The camera under our quadcopter's nose sits in a small pod that the user tilts with a finger. You have its front half; a back half closes it. 200,000 a year.

Origin on the tilt axis, x along it, z the way the camera looks.
- Camera module: 8 x 8 mm, from z = 1 to 4.5, with a 5 mm barrel up to z = 9.5. It goes in from behind.
- Back half: meets you at z = 0, with two 1.4 x 4 mm screws at (0, ±6.2). Their heads bear at z = −1.
- Body: open slots 3.1 mm wide carry the pod at both sides, from x = ±7.7 to ±8.8.
- Brakes: a rubber washer, 3 x 5 mm and 1.2 mm thick, sits between pod and slot at each side and wants 0.2 to 0.35 mm of squeeze.
- The pod looks out of a window ±7.0 mm wide.

A finger pushes the front edge with about 2 N.

Tilting inside a window calls for a round shape, so the pod is a sphere of 9 mm radius cut flat to 6.8 mm each side. Small pads at the axis stand at 6.82 mm and squeeze each washer by about 0.3 mm.

Both stub pins, 3 mm across and reaching x = ±9.6, belong wholly to this half. The screws then do not carry the pod's support. The mould parts through the pins' middle, which frees them without slides, and the ABS draws along z.

The module's face bears on the foot of the bezel at z = 4.5. Its barrel stands in a 5.2 mm bore. Ribs guide two of its sides at x = ±4.15 mm, and the screw bosses guide the other two at y = ±4.15 mm. The bezel is 7.2 mm across and ends at z = 9.9, 0.4 mm ahead of the lens, so fingers push plastic, not glass. Walls are 1 mm, and the two bosses have pilot holes 3.6 mm deep.

The model, in CadQuery:

```python
"""Camera front."""

import math
import cadquery as cq

SIDES = (1, -1)
WALL = 1.0
DRAFT = 1.0
RIB_DRAFT = 0.6
GAP = 0.1
SCREW_SHORT = 4
PILOT_R = 0.55
BOSS_R = 1.6
CAMERA_R = 9
CAMERA_HALF = 6.8
STUB_R = 1.5
STUB_END = 9.6
BEZEL_R, BEZEL_TOP, LENS_R = 3.6, 9.9, 2.5
SENSOR_W, SENSOR_Z, CAMERA_SCREW_Y = 8, (1, 4.5), 6.2


def tan(degrees):
    return math.tan(math.radians(degrees))


def rib(x0, x1, y0, y1, z0, z1, draft=RIB_DRAFT):
    """A rectangle drawn at z0 and extruded to z1, narrowing by the draft."""
    w, d = abs(x1 - x0), abs(y1 - y0)
    by = 2 * abs(z1 - z0) * tan(draft)
    return (
        cq.Workplane("XY", origin=((x0 + x1) / 2, (y0 + y1) / 2, z0))
        .rect(w, d)
        .workplane(offset=z1 - z0)
        .rect(w - by, d - by)
        .loft(ruled=True)
    )


def post(r, z0, z1, draft=RIB_DRAFT):
    """A round post on the axis, of radius r at z0, narrowing toward z1."""
    ends = (r, r - abs(z1 - z0) * tan(draft))[::1 if z1 > z0 else -1]
    cone = cq.Solid.makeCone(*ends, abs(z1 - z0), pnt=cq.Vector(0, 0, min(z0, z1)))
    return cq.Workplane(obj=cone)


def camera_half(by=0.0):
    return cq.Workplane("XY").sphere(CAMERA_R - by).intersect(
        rib(by - CAMERA_HALF, CAMERA_HALF - by, -12, 12, 0, 12, 2)
    )


def camera_screws():
    return [(0, s * CAMERA_SCREW_Y) for s in SIDES]


room = camera_half(WALL)
for s in SIDES:
    room = room.cut(rib(-BOSS_R, BOSS_R, s * (SENSOR_W / 2 + GAP), s * 12, CAMERA_R, 0))
    room = room.cut(rib(s * (SENSOR_W / 2 + GAP), s * 12, -0.65, 0.65, CAMERA_R, 0))
room = room.cut(post(BEZEL_R, CAMERA_R, SENSOR_Z[1], DRAFT))

front = (
    camera_half()
    .cut(room)
    .union(post(BEZEL_R, CAMERA_R - 1.2, BEZEL_TOP, 2))
    .cut(post(LENS_R + 0.08, SENSOR_Z[1], BEZEL_TOP))
)
for s in SIDES:
    front = front.union(
        cq.Workplane("YZ", origin=(s * CAMERA_HALF, 0, 0))
        .circle(STUB_R)
        .extrude(s * (STUB_END - CAMERA_HALF))
    )
for s in SIDES:
    front = front.union(
        rib(s * (CAMERA_HALF - 0.5), s * (CAMERA_HALF + 0.02), -STUB_R - 0.3, STUB_R + 0.3, 0, STUB_R + 0.6, DRAFT)
    )
front = front.cut(
    cq.Workplane("XY")
    .pushPoints(camera_screws())
    .circle(PILOT_R)
    .extrude(SCREW_SHORT - WALL + 0.6)
)

result = front
```
